Two hydraulic dampers, one pointing up and one down, catch a gantry's lift column at the ends of its travel. One part carries both.

- Base: the flat front of a 20 mm aluminium plate that can be threaded M8.
- Dampers: M24 x 1.5, screwed 28 deep and locked by a nut. Both lie on one upright axis, 19 in front of the plate.
- Room: the column slides past 40 in front of the plate. Its guide rails pass 38.5 either side of the dampers' axis, and a rail clamp stands 26 from that axis on one side.
- Hit at full speed and rated drive force: 325 J over a 40 mm stroke from above, about 175 J from below.
- A loose holder would let the column leave its guides.
- Yearly need: 40.

325 J over 40 mm is a mean force of 8.1 kN along the plate. A solid S235 block takes it: 180 long, 40 wide and 35 high, sawn from flat bar. That leaves 6 to the rail clamp and 5 to the passing column.

Each end is tapped M24 x 1.5, 32 deep, on the axis 19 above the base. The thinnest wall beside the thread is then 4 mm, on the column's side. Four M8 screws stand between the two threads at 22 pitch, and 13.5 mm of solid metal separates the outer counterbores from the bores. Tightened to about 17 kN each, they hold 4 x 17 x 0.15 = 10 kN by friction, so a mean hit does not load them in shear. A hit's peak can pass 10 kN; the block then slips by up to 1 mm until the screws bear, and four M8 of class 8.8 carry about 4 x 36.6 mm² x 480 N/mm² = 70 kN in shear. They go in with threadlocker, so that they don't work loose. Their heads are sunk 9 deep, clear of the column. Zinc plating finishes the block.

CAD program (CadQuery, mm):

```python
"""Damper holder, lying on its base: z = 0 is the plate's front, and x runs along the dampers' upright axis."""

import cadquery as cq

CLEAR = {4: 4.5, 5: 5.5, 6: 6.6, 8: 9, 10: 11, 12: 13.5}


def row(count, pitch):
    return [(k - (count - 1) / 2) * pitch for k in range(count)]


SINK = {6: (11, 7), 8: (14, 9)}  # counterbores for ISO 4762 heads
DAMPER_D = 24
DAMPER_PITCH = 1.5
DAMPER_OUT = 19
DAMPER_HOLDER_L, DAMPER_HOLDER_T, DAMPER_HOLDER_HOLES, DAMPER_THREAD = 180, 35, row(4, 22), 32
LIFT_STOP_W = 40


def drill(body, end, d, depth):
    """A hole from the given end face inward."""
    return body.faces(end).workplane(origin=(0, 0, DAMPER_OUT)).hole(d, depth)


holder = (
    cq.Workplane("XY")
    .box(DAMPER_HOLDER_L, LIFT_STOP_W, DAMPER_HOLDER_T, centered=(True, True, False))
    .faces(">Z")
    .workplane(origin=(0, 0, DAMPER_HOLDER_T))
    .pushPoints([(x, 0) for x in DAMPER_HOLDER_HOLES])
    .cboreHole(CLEAR[8], SINK[8][0], SINK[8][1])
)
for end in ("<X", ">X"):
    holder = drill(holder, end, DAMPER_D, DAMPER_THREAD)
    holder = drill(holder, end, DAMPER_D - DAMPER_PITCH, DAMPER_THREAD + 3 * DAMPER_PITCH)

result = holder
```
